At the top of a diffusion pump's jet stack, one piece must hold the stack down by a spring and carry a water-cooled cap.

Heights are from the top face of the stack, which has a 17 mm hole in its middle.
- Below: a 13 mm hexagon rod ends in a shoulder at -25, with an M10 end 13 long above it. The part is tightened against that shoulder.
- Spring: 25 outside, 21 inside, free at 29, solid at 12. It must stand 18 long on the stack and push with about 45 N.
- Hot, the stack rises 1.5 towards the part and must still be free. If air enters the foreline the stack is thrown up, and must stop before its pegs disengage at 6 mm.
- Cap: 2 thick with a 12 mm hole, its underside at 25. An M5 x 10 screw and a 1.2 washer keep it on, but it must be able to rock by about 1°.
- Vacuum and oil vapour; leave no sealed air pocket.
- 150 a year.

Every function here is a shoulder at a set height on one axis, so I turn the part from 27 mm hexagon bar. Stainless 304 stands hot oil uncoated and conducts little heat from the hot rod to the cold cap.

A 16 mm stem passes through the stack's hole and seats on the rod's shoulder. Its thread is 16 deep for the rod's 13, so the shoulder meets first. That puts the hexagon's underside at 18, the spring's fitted length, and the hexagon is wide enough to cover the spring.

A 20 mm collar guides the spring from inside and ends 3.5 above the stack. This leaves room for the 1.5 of growth and stops a thrown stack well before 6. The spring is then 14.5 long, still clear of solid.

On top a 10 mm boss stands 2.6 high. The screw clamps its washer to the boss and not to the cap, which keeps 0.6 of play to rock.

A 4.2 hole joins the two threads, but the rod's tightened shoulder closes it below and the screw's clamped washer above. Alone, it would shut in about 0.8 cm³ of air above the rod, which would seep into the vacuum for a long time. So a 2 mm cross hole runs through one wall of the stem at -6.5, into the 8.5 bore between the rod's end at -12 and the bore's end at -4.5. It opens inside the stack, below the top sheet, and a rising stack doesn't cover it.

The model, in FreeCAD:

```python
"""Jet coupling. The tie rod's nut, and the seat of the cold cap; drilled through and vented by a cross hole, so that it traps no air."""

import FreeCAD as App
import Part
from FreeCAD import Vector
import math

PITCH = {3: 0.5, 4: 0.7, 5: 0.8, 6: 1, 10: 1.5}
JET_T = 2
COUPLING_AF, COUPLING_H, COUPLING_D, COUPLING_L, COUPLING_TAP, M5_TAP = 27, 25, 16, 25, 16, 10
BOSS_D = 10
BOSS_H = JET_T + 0.6
SPRING_L = 18
STOP_D, STOP_GAP = 20, 3.5  # the coupling's shoulder stops the stack if the foreline is vented
VENT_D, VENT_Z = 2, -6.5  # cross hole into the bore above the rod's end


def cylinder(d, z0, z1):
    return Part.makeCylinder(d / 2, z1 - z0, Vector(0, 0, z0))


def hexagon(across_flats, z):
    r = across_flats / 2 / math.cos(math.pi / 6)
    points = [Vector(r * math.cos(i * math.pi / 3), r * math.sin(i * math.pi / 3), z) for i in range(6)]
    return Part.Face(Part.makePolygon(points + points[:1]))


top = COUPLING_H + BOSS_H

coupling = hexagon(COUPLING_AF, SPRING_L).extrude(Vector(0, 0, COUPLING_H - SPRING_L))
coupling = coupling.multiFuse([
    cylinder(STOP_D, STOP_GAP, SPRING_L),
    cylinder(COUPLING_D, -COUPLING_L, STOP_GAP),
    cylinder(BOSS_D, COUPLING_H, top),
]).removeSplitter()

coupling = coupling.cut(cylinder(5 - PITCH[5], -COUPLING_L - 1, top + 1))
coupling = coupling.cut(cylinder(10, -COUPLING_L - 1, -COUPLING_L + COUPLING_TAP))
coupling = coupling.cut(cylinder(10 - PITCH[10], -COUPLING_L - 1, -COUPLING_L + COUPLING_TAP + 3 * PITCH[10]))
coupling = coupling.cut(cylinder(5, top - M5_TAP, top + 1))
coupling = coupling.cut(Part.makeCylinder(VENT_D / 2, COUPLING_D, Vector(0, 0, VENT_Z), Vector(0, 1, 0)))  # through one wall only

result = coupling.removeSplitter()
Part.show(result)
```
